A small film camera tilts inside a clear dome, and this piece holds it. Datum: the point where the pan and tilt axes cross. z is the way the lens looks, x the tilt axis, y up.

- Camera: body 20 wide, 24.6 high, z −6 to 12, top at y 12.5; lens 13 across, to z 24. Two M2 from above at x ±6, z 0. Keep a picture 100° wide, seen from z 23, clear.
- Tilt motor: face at x 15, four M2 on a 14 circle, 4 mm hollow shaft.
- Bearing pin on the other side: 3 across, reaching in to x −12.5; it is bonded.
- Frame arm at the pin: inner face x −16.5, 16 wide, hanging down, with a round boss of 18.
- Tilt: 15° down to 90° up. It must be stopped against that arm within 10° beyond; the motor gives 0.1 N m at its peak.
- Room: a ball of 42.5 radius.

One per robot, 25 a year.

Lightness matters more than strength here. The motor's full 0.1 N m against a stop with a lever of 6 mm is only 17 N. Sintered PA12 is light enough and forms box, lens hood and stop in one piece without a mould.

The box is 30 square with 2.5 walls, open behind so that the camera slides in. Beside the camera 2.5 mm stays free, which takes the 2 mm heads of the motor's screws. Those screws go in first, driven through four 4.5 holes in the opposite wall.

The pin's hole is 3.3. Its adhesive fills the play, so the pin lines up with the motor instead of straining it.

A curved rib, radius 10 to 12.5, reaches 3 mm past the arm's inner face. It runs outside the arm's boss, and its ends meet the arm 8° beyond each end of the tilt.

The hood ends at z 30. It widens in four steps that catch stray light, and, seen from z 23, clears 56° each side of the lens's axis.

The part in build123d (millimetres):

```python
"""Cradle. The lens looks along z; x is the tilt axis."""

import math
from build123d import *

SIDES = (-1, 1)
UP, DOWN = (Align.CENTER, Align.CENTER, Align.MIN), (Align.CENTER, Align.CENTER, Align.MAX)
CUT = Mode.SUBTRACT
FAR = 600  # longer than any piece
CLEAR = {2: 2.4, 2.5: 2.9, 3: 3.4, 4: 4.5, 5: 5.5, 6: 6.6}
PRINT_PLAY = 0.3
IDLER_BEARING = (3, 10, 4, 5.2)
TILT_DOWN = 15
TILT_UP = 90
OVERTRAVEL = 8
TILT_STOP_R = (10, 12.5)
TILT_BOLT_R = 7
TILT_BORE = 4
YOKE_W = 16
CRADLE_W = 30
CRADLE_WALL = 2.5
CRADLE_BACK = 12
CRADLE_FRONT = 12
HOOD_D = 25
HOOD_END = 30
LENS_D = 13
LENS_END = 24


def outline(corners):
    """A face through corners (x, y) or (x, y, radius)."""
    with BuildSketch() as sketch:
        Polygon(*[c[:2] for c in corners], align=None)
        for x, y, radius in (c for c in corners if len(c) == 3):
            fillet(sketch.vertices().sort_by_distance((x, y, 0))[0], radius)
    return sketch.sketch


def turn(profile, mode=Mode.ADD):
    """Revolves corners (radius, z) about z."""
    revolve(Plane.XZ * outline(profile), Axis.Z, mode=mode)


def bore(d, depth):
    Cylinder(d / 2, abs(depth), align=DOWN if depth > 0 else UP, mode=CUT)


def at(x=0, y=0, z=0, up=(0, 0, 1), across=None):
    """A place whose z axis points along up."""
    return Plane((x, y, z), across or ((0, 1, 0) if up[0] else (1, 0, 0)), up).location


def circle_of(radius, count, start=0):
    return [(radius * math.cos(a), radius * math.sin(a)) for a in (math.radians(start + 360 * k / count) for k in range(count))]


BACKWARD = (0, 1, 0)
TILT_BOLTS = circle_of(TILT_BOLT_R, 4, 45)
IDLER_X = -CRADLE_W / 2 - 1.5
CAMERA_SCREWS = [(s * 6, 0) for s in SIDES]

room = CRADLE_W - 2 * CRADLE_WALL
rings = [c for k in range(4) for c in ((HOOD_D / 2 - 2 - 1.3 * k, HOOD_END - 1.3 * k), (HOOD_D / 2 - 2 - 1.3 * k, HOOD_END - 1.3 * (k + 1)))]
free = 180 - math.degrees(math.asin(YOKE_W / 2 / TILT_STOP_R[0])) - OVERTRAVEL
rib = outline([(IDLER_X - 3, TILT_STOP_R[0]), (-room / 2, TILT_STOP_R[0]), (-room / 2, TILT_STOP_R[1]), (IDLER_X - 3, TILT_STOP_R[1])])
with BuildPart() as cradle:
    with BuildSketch(Plane.XY.offset(-CRADLE_BACK)):
        RectangleRounded(CRADLE_W, CRADLE_W, 4)
    extrude(amount=CRADLE_BACK + CRADLE_FRONT + 6)
    fillet(cradle.edges().group_by(Axis.Z)[-1], 3.5)
    revolve(rib.rotate(Axis.X, TILT_UP - free), Axis.X, 2 * free - TILT_UP - TILT_DOWN)  # its ends meet the yoke's arm
    with Locations((0, 0, CRADLE_FRONT)):
        Box(room, room, FAR, align=DOWN, mode=CUT)
    turn([(LENS_D / 2 - 0.8, CRADLE_FRONT), (HOOD_D / 2, CRADLE_FRONT), (HOOD_D / 2, HOOD_END, 1), *rings, (LENS_D / 2 - 0.8, rings[-1][1])])
    with Locations((0, 0, LENS_END)):
        bore(LENS_D + PRINT_PLAY, LENS_END)
    with Locations(at(CRADLE_W / 2, up=(1, 0, 0))):
        bore(TILT_BORE, CRADLE_WALL)
        with Locations(*TILT_BOLTS):
            bore(CLEAR[2], CRADLE_WALL)
    with Locations(at(-CRADLE_W / 2, up=(-1, 0, 0))):
        bore(IDLER_BEARING[0] + PRINT_PLAY, CRADLE_WALL)  # the adhesive lines the pin up with the motor
        with Locations(*TILT_BOLTS):
            bore(4.5, CRADLE_WALL)  # the motor's screws and their driver pass here
    with Locations(*[at(x, CRADLE_W / 2, z, BACKWARD) for x, z in CAMERA_SCREWS]):
        bore(CLEAR[2], CRADLE_WALL)

result = cradle.part
```
